A wooden grip turns on the bent steel rod of a hand brace. A collar at each end keeps it in place and is the journal for a brass bush in the grip. Two per brace, so 8,000 a year.

- The rod is 11 mm in diameter. The collar reaches its place by sliding round a 90 degree bend of 18 mm centreline radius.
- Bush: 16 mm bore, 7.2 mm long. Datum: its outer face. The collar's thrust face stands 0.2 mm off it.
- Straight rod free for the collar outside the datum: 6.3 mm.
- The grip's end is 25.5 mm across, and the collar should not stand out beyond it.
- It must stay fixed on the rod, with nothing left proud to catch a hand.
- Loads are light: the grip's end thrust and the hand's side force, up to 200 N shared by two collars.
- Damp, sawdust, occasional oil.

The bend decides the bore. A straight 11.5 mm hole through the full 10 mm length would jam, because the curved rod needs about 12 mm there. So only a 3.6 mm land is 11.5 mm in diameter. From it the bore flares to 14.2 mm at the spigot end and 13 mm at the other, and the collar clears the bend by about 0.1 mm a side.

The spigot is 15.9 mm in diameter and 4 mm long, which gives the bush 0.1 mm of running clearance. A 0.4 mm chamfer leads it in.

The flange is 22 mm across and 6 mm thick, inside the grip's 25.5 mm, with a 1.5 mm radius on the outer edge for the hand. One radial hole through the land is tapped for an M3 x 5 set screw. The screw draws the collar against the rod and ends 0.75 mm below the surface.

It is turned from S235 mild steel bar, which is enough for these loads, and nickel plated.

The model, in CadQuery:

```python
"""Handle collar. Z runs outward along the rod from the thrust face, which lies 0.2 mm outside the datum, the bush's outer face."""

import cadquery as cq

PLAY = 0.05
EDGE = 0.4
BUSH_BORE = 16
COLLAR_D, COLLAR_L, COLLAR_R = 22, 6, 1.5
COLLAR_BORE, COLLAR_LAND, COLLAR_FLARE_D, COLLAR_MOUTH_D = 11.5, 3.6, 14.2, 13  # flared both ways, to pass round the bow's bend
SPIGOT_L = 4
SET_SCREW_D = 3


def collar_blank():
    spigot, bore, land = BUSH_BORE / 2 - PLAY, COLLAR_BORE / 2, (COLLAR_L - COLLAR_LAND) / 2
    return (
        cq.Workplane("XZ")
        .moveTo(COLLAR_FLARE_D / 2, -SPIGOT_L)
        .lineTo(spigot - EDGE, -SPIGOT_L)
        .lineTo(spigot, EDGE - SPIGOT_L)
        .lineTo(spigot, 0)
        .lineTo(COLLAR_D / 2, 0)
        .lineTo(COLLAR_D / 2, COLLAR_L - COLLAR_R)
        .tangentArcPoint((COLLAR_D / 2 - COLLAR_R, COLLAR_L), relative=False)
        .lineTo(COLLAR_MOUTH_D / 2, COLLAR_L)
        .lineTo(bore, COLLAR_L - land)
        .lineTo(bore, land)
        .close()
        .revolve(360, (0, 0, 0), (0, 1, 0))
    )


set_screw = cq.Workplane("ZX").center(COLLAR_L / 2, 0).circle(SET_SCREW_D / 2).extrude(COLLAR_D)

result = collar_blank().cut(set_screw)
```
